This ring sits on the rotor of a small robot joint, between the rear bearing and a slip clutch, and backs the clutch.

Heights are from the bearing's rear face:
- The shaft's journal is 15.01 mm in diameter and ends at 2.5 mm. Beyond it the shaft is 14 mm.
- The bearing's inner ring is 17.9 mm outside. The outer ring stands still and must not be touched.
- A fixed shield with a 19.5 mm bore surrounds the shaft from 1 to 2.5 mm.
- The clutch's first friction washer, 14.3 x 18 mm, must lie at 3 mm.

A spring presses the clutch together with 80 N. It slips at 0.39 Nm, rarely, when the brake catches a running rotor. The rotor turns at 3,030 rpm. We need 300 a year.

The ring passes 80 N from a friction washer to the bearing's inner ring and may be rubbed when the clutch slips. Phosphor bronze stands that rubbing without grease, which must stay off the clutch. It is turned from tube, as every face is round or flat.

At 3 mm long it stands 0.5 mm past the end of the journal, so the washer is squeezed against the ring and never against the shaft's step. The outside matches the washer at 18 mm and clears the fixed shield by 0.75 mm all round.

A 0.2 mm chamfer at the foot brings the contact down to 17.6 mm, inside the bearing's 17.9 mm inner ring. The 14.97 mm bore is a press fit with about 0.04 mm of interference, so the ring turns with the shaft. A 0.5 mm lead-in starts it straight.

CAD program (build123d, mm):

```python
"""Small thrust ring. z = 0 lies 1 mm above the bearing's rear face, so the foot is at z = -1 and the clutch's face at z = 2."""

from collections import namedtuple
from math import hypot
from types import SimpleNamespace
from build123d import *

WRIST_STEP = 94.7
PRESS = 0.03
LEAD_IN = 0.5
Plug = namedtuple("Plug", "name poles pitch hole depth width height")
POWER_PLUG, WRIST_PLUG = Plug("Power plug", 2, 5.7, 2.2, 7, 11.4, 18), Plug("Wrist plug", 2, 3, 1.3, 3.6, 6.4, 14)  # each passes its wire tube
MOTOR_PLUG = Plug("Motor plug", 3, 3.96, 1.6, 7, 12, 16.5)
PHASE_PLUG = Plug("Phase plug", 3, 5.08, 2, 7.5, 15.2, 16.5)
LARGE = SimpleNamespace(
    name="Large", r=60, front=-60, out=64, port=63, port_r=57, blend=8, rim=45, top=76, crown=10, posts=4, post_r=50,
    socket_d=116, band=11, rubber=1.5,
    wall=3.5, cap_wall=2.5, port_bore=106, land_d=112, land=2,
    m=4, seam=10, seam_start=0, seam_screw=12, spigot=109, spigot_bore=90,
    gear_d=110, gear_pcd=102, gear_bolts=12, gear_face=-57, race=21, ring_d=85, ring_pcd=77, ring=10, cup_d=62, gear_screw=30, flange_screw=16,  # size 25 strain wave gear
    bulkhead=(-25, -17), seal=(32, 4), bearing=(25, 37, 7), bearing_z=(-19, 22), wave_strip=0.5, rotor_bore=19, tube_d=18,
    stator_d=76, stator_bore=48, stack=(-4, 16), winding=5, sleeve_r=45, sleeve_top=24, notch=7, relief=52,
    brake_angle=180, top_post=10, plug_x=36, motor=PHASE_PLUG, motor_y=11.5, power=POWER_PLUG, power_y=(-2.5, -14.5), bus=(20, 22), rise_x=51.5, wire=2.8, motor_wire=2,
    disc=(30.5, 46.5, 0.7), disc_free=1.6, disc_height=0.95, disc_force=215,  # the clutch slips at 1.75 N m, 176 N m at the joint
    nut_d=50, nut_pitch=0.75, star_hub=31, spoke=(7.5, 2.1), spoke_blend=12,
    rated=87, peak=150)  # 9.1 A and 15.7 A at 0.135 N m/A, with 70 % left after the gear; full speed takes 43 V
SMALL = SimpleNamespace(
    name="Small", r=38, front=-40, out=44, port=WRIST_STEP - 44, port_r=36.5, blend=6, rim=31, top=59, crown=8, posts=3, post_r=29,
    socket_d=72, band=9, rubber=1.5,
    wall=2.5, cap_wall=2, port_bore=62, land_d=72, land=9,
    m=3, seam=8, seam_start=22.5, seam_screw=10, spigot=64, spigot_bore=52,
    gear_d=70, gear_pcd=64, gear_bolts=8, gear_face=-38, race=14, ring_d=50, ring_pcd=44, ring=7, cup_d=35, gear_screw=20, flange_screw=12,  # size 14 strain wave gear
    bulkhead=(-15, -9), seal=(21, 3), bearing=(15, 24, 5), bearing_z=(-10.5, 16), wave_strip=0.3, rotor_bore=11, tube_d=10,
    stator_d=43, stator_bore=26, stack=(-2, 10), winding=3, sleeve_r=27, sleeve_top=15, notch=4.5, relief=28,
    brake_angle=120, top_post=6, plug_x=21, motor=MOTOR_PLUG, motor_y=10, power=WRIST_PLUG, power_y=(-1.5, -11), bus=(12, 15), rise_x=31.5, wire=1.8, motor_wire=1.1,
    disc=(20.4, 31.7, 0.4), disc_free=1.1, disc_height=0.6, disc_force=80,  # the clutch slips at 0.39 N m, 39 N m at the joint
    nut_d=35, nut_pitch=0.5, star_hub=19, spoke=(4.6, 2), spoke_blend=6,
    rated=11, peak=28)
SHIELD = 7
STAR_Z = 2.5
LINING = 0.5
for size in (LARGE, SMALL):
    size.brake_r, size.deck = (size.stator_d / 2 + size.sleeve_r) / 2, size.sleeve_top + SHIELD
    size.end_d, size.core_d = size.bearing[0] - 1, size.bearing[0] + 2.5
    size.lip_d = size.bearing[0] + (size.bearing[1] - size.bearing[0]) * 0.5
    size.lining_d = size.lip_d - 1.5
    size.board_r, size.bush_d = size.r - size.wall - 1.5, size.tube_d + 2
    size.lead_z = size.stack[1] + size.winding / 2 - 0.5


def corners(points):
    """The outline with its corners broken where a point has a third number."""
    out = []
    for before, point, after in zip(points[-1:] + points[:-1], points, points[1:] + points[:1]):
        for other in (before, after) if len(point) > 2 else ():
            share = point[2] / hypot(other[0] - point[0], other[1] - point[1])
            out.append((point[0] + (other[0] - point[0]) * share, point[1] + (other[1] - point[1]) * share))
        if len(point) == 2:
            out.append(point)
    return out


def outline(points, plane=Plane.XZ):
    points = corners(points)
    if sum(a[0] * b[1] - a[1] * b[0] for a, b in zip(points, points[1:] + points[:1])) < 0:
        points.reverse()
    with BuildSketch(plane) as sketch:
        Polygon(*points, align=None)
    return sketch.sketch


def drill(sets):
    for h in sets:
        r, deep = h.d / 2, -h.depth
        if h.thread:
            side = [(h.thread / 2, 0.5), (h.thread / 2, -h.thread_depth)] + ([] if h.through else [(r, -h.thread_depth), (r, deep)])
        elif h.sink:
            side = [(h.sink / 2 + 0.5, 0.5), (r, r - h.sink / 2), (r, deep)]
        elif h.ream and not h.through:
            r, deep = r - 0.1, deep - 0.5
            side = [(h.d / 2, 0.5), (h.d / 2, -h.depth), (r, -h.depth), (r, deep)]
        else:
            side = [(r, 0.5), (r, deep)]
        tool = revolve(outline([(0, 0.5), *side, (0, deep - 0.6 * r * (not h.through and bool(h.thread or h.ream)))]), Axis.Z, mode=Mode.PRIVATE)
        with Locations(*h.seats):
            add(tool, mode=Mode.SUBTRACT)


def thrust_profile(s):
    """Pressed onto the shaft behind the rear bearing; it bears the clutch's lower lining."""
    bore, r, foot, face = (s.bearing[0] - PRESS) / 2, s.lining_d / 2, s.bearing_z[1] + s.bearing[2] - s.deck, STAR_Z - LINING
    return [(bore, foot, LEAD_IN), (r, foot, 0.2), (r, face, 0.2), (bore, face, 0.2)]


profile = thrust_profile(SMALL)
holes = ()

with BuildPart() as piece:
    revolve(outline(profile), Axis.Z)
    drill(holes)

result = piece.part
```
